Two proximity switches tell the control where the press brake's ram is: one ends the fast approach, the other the return. They need a bracket on the right upright. Measure x inward from the upright's inner face, y forward from the plane of the dogs' tracks, and z up from the lower switch. The switches are M18 x 1, 50 mm of thread, each with two nuts 24 across flats. They look forward and must stand 4 mm from the tracks, at x 78, z 0 and at x 134, z 25. The dogs ride up and down with the ram and never come behind y 0. The upright is thick plate and may be tapped anywhere behind y -40. Apart from the press's jolts there is no working load, but allow for a 100 N push on the outer switch during service. Dusty, oily air. One per machine, 300 a year.

An angle of folded sheet does this with one bend: a 60 mm leg on the upright and a 158 mm leg across, which carries both switches. It is laser-cut from 3 mm S235, folded and zinc-plated against rust.

The push decides the thickness. 100 N at 134 mm bends the sheet with 13,400 / (57 x 3.04² / 6) = 153 N/mm2 at the screw holes. Sheet of half that thickness would see 610 and stay bent, and the 4 mm gap would be lost.

The long leg's front face lies 30 mm behind the tracks, so each switch stands out 26 mm. Its thread and two nuts set the gap, and the 18.5 mm holes need no slots. The leg runs 25 mm above and below the switches and 24 past the outer one, so the nuts bear fully. Two 9 mm holes, 45 apart, take M8 screws into the upright and keep the bracket from turning.

The part in FreeCAD (millimetres):

```python
"""Ram switch bracket.

Unlike in the brief, inward from the upright is -x here, and y 0 is the long leg's front face, 30 behind the tracks.
"""

import math

import FreeCAD as App
import Part
from FreeCAD import Vector

X, Y, Z = Vector(1, 0, 0), Vector(0, 1, 0), Vector(0, 0, 1)
BRACKET_T = 3.04
RAIL = 50
CAM_X = (-35, -91)
RAM_SWITCH_Z = (1385, 1410)
RAM_SWITCH_SCREWS = (RAM_SWITCH_Z[0] - 10, RAM_SWITCH_Z[1] + 10)
CAM_TRACK_X = -18
RAM_SWITCH_FOLD = [(0, -60), (0, 0), (-158, 0)]


def drill(shape, points, way, d, depth):
    return shape.cut([Part.makeCylinder(d / 2, depth, p, way) for p in points])


low, high = RAM_SWITCH_Z
z0, z1 = -25, high - low + 25

# The section of the bent sheet; the inside radius is one thickness
t = BRACKET_T
c = -2 * t  # centre of the bend, in x and y
m = math.sqrt(0.5)
y_end, x_end = RAM_SWITCH_FOLD[0][1], RAM_SWITCH_FOLD[2][0]
outer = Part.Arc(Vector(0, c, z0), Vector(c + 2 * t * m, c + 2 * t * m, z0), Vector(c, 0, z0))
inner = Part.Arc(Vector(c, -t, z0), Vector(c + t * m, c + t * m, z0), Vector(-t, c, z0))
section = Part.Wire([
    Part.makeLine(Vector(0, y_end, z0), Vector(0, c, z0)),
    outer.toShape(),
    Part.makeLine(Vector(c, 0, z0), Vector(x_end, 0, z0)),
    Part.makeLine(Vector(x_end, 0, z0), Vector(x_end, -t, z0)),
    Part.makeLine(Vector(x_end, -t, z0), Vector(c, -t, z0)),
    inner.toShape(),
    Part.makeLine(Vector(-t, c, z0), Vector(-t, y_end, z0)),
    Part.makeLine(Vector(-t, y_end, z0), Vector(0, y_end, z0)),
])

bracket = Part.Face(section).extrude(Z * (z1 - z0))
bracket = drill(bracket, [Vector(x + CAM_TRACK_X - RAIL / 2, 0, z - low) for x, z in zip(CAM_X, RAM_SWITCH_Z)], -Y, 18.5, 5)  # sensor bracket M18
bracket = drill(bracket, [Vector(0, -40, z - low) for z in RAM_SWITCH_SCREWS], -X, 9, 5)

result = bracket
Part.show(result)
```
